- Closes each end of a tilting head and carries the flanged pivot pin there.
- All sizes are from the tilt axis. The head is a channel, open below: 122 mm wide inside, inner top 29 mm above the axis, inner bends of 4 mm radius, skirts ending 18 mm below the axis.
- Pin flange: 68 mm across, with a 20 mm pilot, four M6 screws on a 52 mm circle at 45° and, at the driven end, a 6 mm dowel 26 mm below the axis. The screws reach up to 8 mm into this part.
- Load at the driven end: 55 N m about the axis and 1.1 kN across it.
- The two pins must lie on one line.
- Two per machine, 2,000 a year, in a dry workshop.

The part joins a channel to a flange, and a flat plate does that with the least work. I laser-cut it from S235 and weld it inside the channel. It is 122 mm wide, and its 4 mm corners follow the channel's bends.

It reaches 34 mm below the axis, 16 mm past the skirts, so that it backs the flange down to its lower edge and leaves 5 mm of steel under the dowel.

Thickness is 8 mm, for the full thread length of the M6 screws. If the dowel alone takes the torque, it carries 55 / 0.026 = 2.1 kN, and the hole sees 2,100 / (6 x 8) = 44 MPa.

Welding pulls the plates, so the pilot, dowel and screw holes are made afterwards, both ends in line. Each pin stands square to the face under its flange, so the outer faces are milled in the same clamping. For that I cut the plate from 10 mm stock, weld it in 2 mm proud of the channel's end and mill it flush, which leaves the 8 mm drawn. A seam in the outside corner would be milled away, so I bevel the plate's outer edges 6 mm deep where they meet the channel and fill the bevel with weld; 4 mm of its depth is left after milling.

The part in CadQuery (millimetres):

```python
"""End plate."""

from math import cos, radians, sin
import cadquery as cq

PIVOT_SCREW_R = 26
HEAD_W = 130
HEAD_TOP = 33
HEAD_T = 4
HEAD_IN = HEAD_TOP - HEAD_T
END_T, END_BOTTOM, PILOT = 8, -34, 20
DOWEL_SEAT = 5.98


def polar(r, angle):
    return r * cos(radians(angle)), r * sin(radians(angle))


def ring(r, count, start=0):
    return [polar(r, start + k * 360 / count) for k in range(count)]


PIVOT_SCREWS = ring(PIVOT_SCREW_R, 4, 45)
DOWEL_AT = (0, -PIVOT_SCREW_R)

plate = (
    cq.Workplane("XY", origin=(0, (HEAD_IN + END_BOTTOM) / 2, 0))
    .rect(HEAD_W - 2 * HEAD_T, HEAD_IN - END_BOTTOM)
    .extrude(END_T)
    .edges("|Z")
    .fillet(HEAD_T)
)

holes = (
    cq.Workplane("XY")
    .circle(PILOT / 2)
    .pushPoints(PIVOT_SCREWS)
    .circle(6 / 2)
    .pushPoints([DOWEL_AT])
    .circle(DOWEL_SEAT / 2)
    .extrude(END_T)
)

result = plate.cut(holes)
```
